- The nose and front flanks of a mower's floating hood; it meets obstacles first and hands the push to the hood.
- Datum: lawn level under the middle of the drive axle; x forward, y left.
- The front panel stands inside it. Above z 145 its nose is at x 448 and its flanks at y ±239; below, the nose steps out to x 462 and the flanks, which end at z 108, to y ±240.8. Behind x 222 the hood's top shell stands inside instead, with its sides at y ±246 and its lower edge at z 120. It offers four screw bosses under z 160, at x 454.5, y ±28 and x 451, y ±84.
- Tabs of the wheel arches, at (172, ±251.5), and of the front panel, at (275, ±248) and (326, ±242), are screwed on from below against z 111 with 4.2 mm screws.
- The arches' front edges lean from x 155 at z 57 to x 145 at z 126.
- A charging arm, 81 mm wide, enters from the front between z 95 and 130.
- Push: up to 240 N. The nose may reach x 530.
- Sun and scratches, no paint. 20,000 a year.

The arm has to pass through the middle of the part that takes the knocks. I therefore make the nose as two bars with an open mouth between them. The lower bar starts 57 mm above the lawn, the upper one ends at about 160, and both run right across, so a push anywhere reaches the hood.

It is one moulding in ASA, coloured through, with walls of 3 mm. Each bar turns back along its top edge into an angle section, which is stiffer than a flat skin. The front between the bars and the hollow behind them are undercuts for an upright draw, so one slide forms each.

Four countersunk holes on top of the upper bar meet the front panel's bosses. Their 8.6 mm countersinks reach back to x 450.2 at y ±28 and 446.7 at y ±84. With its rear edge at x 449.5 and 446.55 there, the bar would keep only 0.7 and 0.15 mm behind them, which would not fill in the mould or would crack under the screw heads. The panel's face leans back as it rises, and at the height of the bar's edge, z 158, it stands at about x 447.4 and 445.3. I therefore bring the edge back to 0.4 to 0.6 mm from the panel, at x 448 and 445.7, which leaves 2.2 and 0.95 mm. The 0.95 mm is the rim at the top of the countersink; down its cone, on which the head bears, the edge widens to 2.95 mm. It stays the bar's weak spot, since it is little more than the 0.7 mm that I reject above. The first mouldings must be checked there for short filling, and for cracks with the screws tight. If they fail, the outer two holes and the panel's bosses under them must move forward together. Along the flanks six bosses come down to z 111, with pilot holes 11 mm deep for screws from below, where they do not show.

The rear edge follows the wheel arches with a gap of 0.4 mm.

The model, in CadQuery:

```python
"""Bumper."""

import math
import cadquery as cq

SIDES = (-1, 1)
FLOW = 999  # a corner of a net that is rounded from the middle of one span to the middle of the next


def tan(degrees):
    return math.tan(math.radians(degrees))


def both(points):
    """Each point and its twin across the middle plane."""
    return [(p[0], s * p[1], *p[2:]) for p in points for s in SIDES]


def whole(half):
    """An outline from its left half; points on the middle plane stand once."""
    return [*half, *[(p[0], -p[1], *p[2:]) for p in half[::-1] if p[1]]]


def eased(points, reach, closed):
    """A polygon with its corners rounded by their reach, as a chain of quadratic arcs: start, corner, end, corner, end ..."""
    n, chain = len(points), [] if closed else [points[0]]
    for k in range(n) if closed else range(1, n - 1):
        p = points[k]
        a, b = (p + (q - p) * (0.5 if reach[k] == FLOW else min(reach[k] / (q - p).Length, 0.45)) for q in (points[k - 1], points[(k + 1) % n]))
        if not chain:
            chain = [a]
        elif not reach[k] == reach[k - 1] == FLOW:
            chain += [(chain[-1] + a) * 0.5, a]
        chain += [p, b] if reach[k] else []
    if closed and reach[0] == reach[-1] == FLOW:
        return chain
    end = chain[0] if closed else points[-1]
    return chain + [(chain[-1] + end) * 0.5, end]


def patch(rows):
    """A quadratic Bezier face over three rows of three points."""
    face = cq.Face.makeRuledSurface(cq.Edge.makeBezier(rows[0]), cq.Edge.makeBezier(rows[2]))
    surface = face._geomAdaptor()
    surface.IncreaseDegree(2, 2)
    for v, row in enumerate(rows, 1):
        for u, point in enumerate(row, 1):
            surface.SetPole(u, v, point.toPnt())
    return face.trim(0, 1, 0, 1)


def sculpt(rings, round_ring, round_across, inset=0.0):
    """A smooth solid over a net of closed rings, the first and last of them flat; the rings run anticlockwise about the way from first to last.
    round_ring and round_across say how far each corner is rounded. inset moves the skin inward, which gives the room inside a wall."""
    net = [[cq.Vector(*p) for p in ring] for ring in rings]
    m, n = len(net), len(net[0])

    def moved(i, j):
        p, faces = net[i][j], []
        for di in [d for d in SIDES if 0 <= i + d < m]:
            faces += [((net[i][(j + dj) % n] - p).cross(net[i + di][j] - p) * (di * dj)).normalized() for dj in SIDES]
        way = sum(faces, cq.Vector())
        if i in (0, m - 1):
            square = (net[i][n // 3] - net[i][0]).cross(net[i][2 * n // 3] - net[i][0]).normalized()
            way = way - square * way.dot(square)
        way = way.normalized()
        return p - way * (inset * len(faces) / sum(way.dot(f) for f in faces))

    if inset:
        net = [[moved(i, j) for j in range(n)] for i in range(m)]
    lines = [eased(line, round_across, False) for line in zip(*net)]
    grid = [eased(ring, round_ring, True) for ring in zip(*lines)]
    skin = [patch([row[j:j + 3] for row in grid[i:i + 3]]) for i in range(0, len(grid) - 1, 2) for j in range(0, len(grid[0]) - 1, 2)]
    caps = [
        cq.Face.makeFromWires(cq.Wire.assembleEdges([cq.Edge.makeBezier(ring[j:j + 3]) for j in range(0, len(ring) - 1, 2)]))
        for ring in (grid[0], grid[-1])
    ]
    return cq.Solid.makeSolid(cq.Shell.makeShell(skin + caps))


def shifted(points, by):
    """An anticlockwise outline of (x, y, corner radius), moved outward."""
    out = []
    for a, p, b in zip([points[-1], *points], points, [*points[1:], points[0]]):
        u = cq.Vector(p[0] - a[0], p[1] - a[1], 0).normalized()
        v = cq.Vector(b[0] - p[0], b[1] - p[1], 0).normalized()
        step = cq.Vector(u.y + v.y, -u.x - v.x, 0) * (by / (1 + u.dot(v)))
        radius = p[2] if len(p) > 2 else 0
        out.append((p[0] + step.x, p[1] + step.y, max(radius + math.copysign(1, u.cross(v).z) * by, 0.3) if radius else 0))
    return out


def outline(points, by=0.0, z=0.0):
    """The closed wire through anticlockwise (x, y, corner radius), moved outward by some millimetres, at a height."""
    points = shifted(points, by)
    corners = []
    for a, p, b in zip([points[-1], *points], points, [*points[1:], points[0]]):
        here = cq.Vector(p[0], p[1], z)
        if not p[2]:
            corners.append((here, None, here))
            continue
        u, v = (cq.Vector(q[0] - p[0], q[1] - p[1], 0).normalized() for q in (a, b))
        half = u.getAngle(v) / 2
        back = p[2] / math.tan(half)
        corners.append((here + u * back, here + (u + v).normalized() * (p[2] / math.sin(half) - p[2]), here + v * back))
    edges = []
    for (start, middle, end), following in zip(corners, [*corners[1:], corners[0]]):
        if middle is not None:
            edges.append(cq.Edge.makeThreePointArc(start, middle, end))
        if (following[0] - end).Length > 1e-6:
            edges.append(cq.Edge.makeLine(end, following[0]))
    return cq.Wire.assembleEdges(edges)


def post(x, y, z0, z1, d, draft):
    """A round post or hole of diameter d at z0, which narrows toward z1 by the draft."""
    return cq.Solid.makeCone(d / 2, d / 2 - (z1 - z0) * tan(draft), z1 - z0, cq.Vector(x, y, z0), cq.Vector(0, 0, 1))


BOSS, PILOT, CLEAR = 8.6, 3.55, 4.6
PIN_DRAFT = 0.55
WALL = 3.0  # walls
GAP = 0.4  # between two mouldings of the hood
SKIRT_LOW = 57
SKIRT_SEAT = 111
ARCH = [(157.5, 40), (126, 260, 143), (-138, 260, 143), (-146, 40)]  # side view, at the face
ARCH_IN = 222
ARCH_OUT = 262.5
ARCH_DRAFT = 3
BUMPER = [
    [(492, 65, 40), (491, 65, 74), (467, 65, 81), (490, 65, 146), (489, 65, 160), (435, 55, 161)],
    [(478, 146, 40), (477, 145, 74), (456, 132, 85), (476, 143, 144), (475, 142, 160), (428, 108, 161)],
    [(450, 174, 40), (449, 173, 77), (427, 169, 91), (450, 173, 143), (449, 172, 160), (376, 171, 162.5)],
    [(394, 225, 40), (393, 224, 88), (392.5, 223.5, 96), (392, 223, 110), (391, 222, 125), (320, 220, 130)],
    [(352, 256, 40), (351, 255, 88), (350.7, 254.7, 96), (350.4, 254.4, 110), (350, 254, 122), (300, 226, 124)],
    [(265, 260, 40), (265, 259, 88), (265, 258.8, 96), (265, 258.5, 110), (265, 258.2, 124), (260, 226, 125)],
    [(110, 262, 40), (110, 261, 88), (110, 260.8, 96), (110, 260.5, 110), (110, 260.2, 126), (110, 226, 127)],
]
BUMPER_INSIDE = whole([(448, 55, 700), (443.3, 114.8, 26), (323, 241, 85), (228, 241, 0), (226, 247, 0), (90, 247, 0)])  # plan of the opening that front panel and top shell stand in; close to the panel at the nose, to leave an edge behind the countersinks
MOUTH = whole([(83.5, 65), (86, 115), (93, 154), (143, 131)])  # front view, as (z, y)
SKIRT_BOSSES = [(172, 251.5), (275, 248), (326, 242)]
BAR_BOSSES = both([(454.5, 28), (451, 84)])


def rings_of(columns):
    return [whole(list(ring)) for ring in zip(*columns)]


def bumper_form(inset=0.0):
    columns = [[*c, (c[-1][0] - 1, c[-1][1] - 1, 200)] for c in BUMPER]
    corners = [FLOW, 26, 12, FLOW, FLOW, 30, 0]
    return sculpt(rings_of(columns), corners + corners[::-1], [0, 7, 2, 4, 5, 0, 0], inset)


def arch_form(by=0.0, start=ARCH_IN, end=280):
    """The right wheel arch's outside, which narrows toward its face."""
    wide = by + (ARCH_OUT - start) * tan(ARCH_DRAFT)
    narrow = wide - (end - start) * tan(ARCH_DRAFT)
    form = cq.Solid.makeLoft([outline(ARCH, wide, start), outline(ARCH, narrow, end)], True)
    return cq.Workplane(obj=form).rotate((0, 0, 0), (1, 0, 0), 90)


room = cq.Workplane(obj=bumper_form(WALL))
for q in both(SKIRT_BOSSES):
    room = room.cut(cq.Workplane(obj=post(*q, SKIRT_SEAT, 135, BOSS - 0.8, -0.55)))

inside = cq.Workplane(obj=cq.Solid.extrudeLinear(outline(BUMPER_INSIDE, z=30), [], cq.Vector(0, 0, 270)))
arch = arch_form(GAP)
mouth = (
    cq.Workplane("YZ", origin=(415, 0, 0))
    .polyline([(y, z) for z, y in MOUTH])
    .close()
    .extrude(105)
    .edges("|X").edges(">>Z[-2]").fillet(2)
    .edges("|X").edges(">Z").fillet(8)
)
countersink = (
    cq.Workplane("XZ")
    .polyline([(0, 150), (CLEAR / 2, 150), (CLEAR / 2, 158), (4.3, 160), (4.3, 165), (0, 165)])
    .close()
    .revolve(360, (0, 0, 0), (0, 1, 0))
)

p = (
    cq.Workplane(obj=bumper_form())
    .cut(cq.Workplane(origin=(100, -300, 30)).box(500, 600, SKIRT_LOW - 30, centered=False))
    .cut(cq.Workplane(origin=(100, -300, 30)).box(40, 600, 270, centered=False))
    .cut(inside)
    .cut(arch)
    .cut(arch.mirror("XZ"))
    .cut(room)
    .cut(mouth)
)
for q in both(SKIRT_BOSSES):
    p = p.cut(cq.Workplane(obj=post(*q, SKIRT_SEAT - 1, SKIRT_SEAT + 11, PILOT, PIN_DRAFT)))
for q in BAR_BOSSES:
    p = p.cut(countersink.translate((*q, 0)))

result = p
```
